A flat spacer sets the preload of two opposed taper roller bearings in a robot's turning joint. It lies between an iron housing and its bottom cover.

- Joint outline: a band round four circles, as x, y, radius from the turning axis in mm: (0, 0, 138), (121.7, −22.2, 96), (170, 0, 50), (134, 54, 74).
- Nine M8 screws at (0, 127), (−81.6, 97.3), (−125.1, 22.1), (−110, −63.5), (−43.4, −119.3), (109.8, −106.3), (174, −89.1), (206.2, −31), (163.6, 109.6).
- Two 8 mm dowels at (−43.4, 119.3) and (0, −127).
- The housing's screw bosses are 19 mm across.
- The gap is measured on each robot. It is about 0.5 mm and must be matched within 0.02 mm.
- Oil inside; the joint also gets liquid sealant.
- 1,200 a year.

The thickness does the work here, so it comes from the sheet and not from machining. DC01 is laser-cut at a nominal 0.5 mm. The same outline cut from other thicknesses, in steps of 0.02 mm, gives the fitter a set to choose from. Ordinary DC01 sheet of 0.5 mm may be 0.03 mm or more off its nominal thickness, which is over a whole step, and a burr from the laser adds to that. So each shim is deburred, measured with a micrometer, marked with its true thickness and sorted by it. The fitter goes by the mark.

The outer edge follows the joint. The inner edge runs 25 mm inside it, which puts it at least 10 mm inside the screw centres. The screw bosses reach only 9.5 mm inward, so each one is fully backed and the cover cannot tilt over an edge. A full disc would close off the gear space.

All eleven holes are 9 mm. That clears the M8 screws and lets the 8 mm dowels pass without the shim locating anything. The cover is located by its dowels alone, and the shim can be changed without fitting work.

CAD program (build123d, mm):

```python
"""Joint shim."""

from collections import namedtuple
from math import acos, atan2, cos, degrees, dist, hypot, radians, sin, tan
from build123d import *

Gear = namedtuple("Gear", "module teeth shift z0 z1")
cut_play, honing_stock = 0.04, 0.005  # in modules a mesh; off each flank
set_play = 0.015  # the mean play of a mesh of axes 1 to 3, once it is closed until its high spot just rolls free
shim = 0.5  # chosen at assembly, in steps of 0.02, to preload the two bearings


def polar(r, angle, about=(0, 0)):
    return about[0] + r * cos(radians(angle)), about[1] + r * sin(radians(angle))


def grown(circles, by):
    return [(x, y, r + by) for x, y, r in circles]


def centres(a, b):
    return a.module * (a.teeth + b.teeth) / 2


def thinning(module):
    """By how much a finished tooth is thinner than one without play."""
    return cut_play * module / 2 + 2 * honing_stock


def set_centres(a, b):
    return round(centres(a, b) - (2 * thinning(a.module) - set_play) / (2 * tan(radians(20))), 2)


output_teeth, pinion_teeth = Gear(1.5, 150, -0.4, 118, 150), Gear(1.5, 15, 0.4, 116, 154)
wheel_teeth, motor_teeth = Gear(0.8, 180, -0.4, pinion_teeth.z1, 166), Gear(0.8, 13, 0.4, -35, -20)
pinion_reach, motor_reach = set_centres(output_teeth, pinion_teeth), set_centres(wheel_teeth, motor_teeth)
turning_motor = (134, 54)  # the middle of the joint's motor, from the turning axis
turning_angle = degrees(atan2(*turning_motor[::-1]) - acos((pinion_reach**2 + hypot(*turning_motor)**2 - motor_reach**2) / (2 * pinion_reach * hypot(*turning_motor))))
turning_pinion = polar(pinion_reach, turning_angle)
hub_plan = [(0, 0, 138), (*turning_pinion, 96), (170, 0, 50), (*turning_motor, 74)]  # the joint's outline, longest on the middle plane, where the mould of the cast housing parts
sump_bolts = [polar(127, a) for a in (90, 130, 170, 210, 250)] + [polar(85, a, turning_pinion) for a in (-98, -52, -6)] + [polar(63, 62, turning_motor)]
sump_dowels, joint_shim_width = [polar(127, 110), polar(127, 270)], 25


def tangents(circles):
    """The straight stretches of an outline, each from one circle to the next."""
    lines = []
    for a, b in zip(circles, circles[1:] + circles[:1]):
        normal = degrees(atan2(b[1] - a[1], b[0] - a[0]) - acos((a[2] - b[2]) / dist(a[:2], b[:2])))
        lines.append((polar(a[2], normal, a), polar(b[2], normal, b)))
    return lines


def outline(circles):
    """The face inside a band laid round the circles."""
    with BuildSketch(mode=Mode.PRIVATE) as sketch:
        if len(circles) == 1:
            with Locations(circles[0][:2]):
                Circle(circles[0][2])
        else:
            lines = tangents(circles)
            with BuildLine():
                for (start, end), (following, _) in zip(lines, lines[1:] + lines[:1]):
                    TangentArc(end, following, tangent=Line(start, end) % 1)
            make_face()
    face = sketch.sketch.face()
    return face if face.normal_at().Z > 0 else -face


with BuildPart() as part:
    extrude(outline(hub_plan), shim)
    extrude(outline(grown(hub_plan, -joint_shim_width)), shim, mode=Mode.SUBTRACT)
    with Locations(*sump_bolts, *sump_dowels):
        Hole(9 / 2)

result = part.part
```
